This is the load-bearing member of a robot's forearm, between a nylon root and a nylon wrist fork, both bonded on. Counted from the root's shoulder, the root's spigot, 42.6 mm across, reaches 28 mm into it; the fork's socket, 46.4 mm across, covers it from 187 to 205 mm. Each fitting has a key 5.7 mm wide that reaches 5.5 mm in from the end, both on one line, to set the fork's angle to the root. A toothed belt and two leads run inside, and printed shells with a 46.4 mm bore go over the outside. The hand carries 20 N at 383 mm from the shoulder. In hard moves the member sees 32 N m of bending and 10 N m of twist. Sixty are made a year.

Stiffness decides here, since any bend shows at the fingertips. A tube of 46 mm with a 1.5 mm wall fits both end fittings with a glue gap of 0.2 mm. In 6061 it bends by 20 × 280 × 205 / (69,000 × 52,000) = 0.0003 rad, which is 0.09 mm at the hand. The same tube in nylon would give about forty times as much. Strength is no issue: 32 N m makes 14 MPa.

It is sawn from stock tube to 205 mm, and the bores and outside stay as delivered. A notch 6 mm wide and 7 mm deep is milled into each end, both in one line, so the fork can't be bonded on at a wrong angle. The keys only set the angle. The glue carries the twist: 10 N m over the 18 mm socket is about 0.17 MPa.

The part in build123d (millimetres):

```python
"""Forearm core. The root's shoulder is at z = 138, and the fork's end of the tube at z = 343."""

from build123d import *

CORE_WALL = 1.5
CORE_NOTCH = (6, 4)
FORE_CORE = 46
FORE_Z = (138, 325)
FORK_SOCKET = 18
CUT = Mode.SUBTRACT
ALONG_X = Plane((0, 0, 0), (0, 1, 0), (1, 0, 0))  # sketch in (y, z)


def prism(sketch, z0, z1, on=Plane.XY, mode=Mode.ADD):
    extrude([face.moved(on.offset(z0).location) for face in sketch.faces()], amount=z1 - z0, dir=on.z_dir, mode=mode)


def rod(d, z0, z1, at=((0, 0),), on=Plane.XY, mode=Mode.ADD):
    with BuildSketch() as s:
        with Locations(*at):
            Circle(d / 2)
    prism(s.sketch, z0, z1, on, mode)


def bore(d, z0, z1, at=((0, 0),), on=Plane.XY):
    rod(d, z0, z1, at, on, CUT)


def tube(d, wall, z0, z1):
    with BuildPart() as p:
        rod(d, z0, z1)
        bore(d - 2 * wall, z0, z1)
    return p.part


FORE_CORE_Z = (FORE_Z[0], FORE_Z[1] + FORK_SOCKET)
d = FORE_CORE
ends = FORE_CORE_Z

wide, deep = CORE_NOTCH
with BuildSketch() as notches:
    with Locations(*((0, z) for z in ends)):
        SlotCenterToCenter(2 * deep, wide, rotation=90)
with BuildPart() as p:
    add(tube(d, CORE_WALL, *ends))
    prism(notches.sketch, 0, d, ALONG_X, CUT)

result = p.part
```
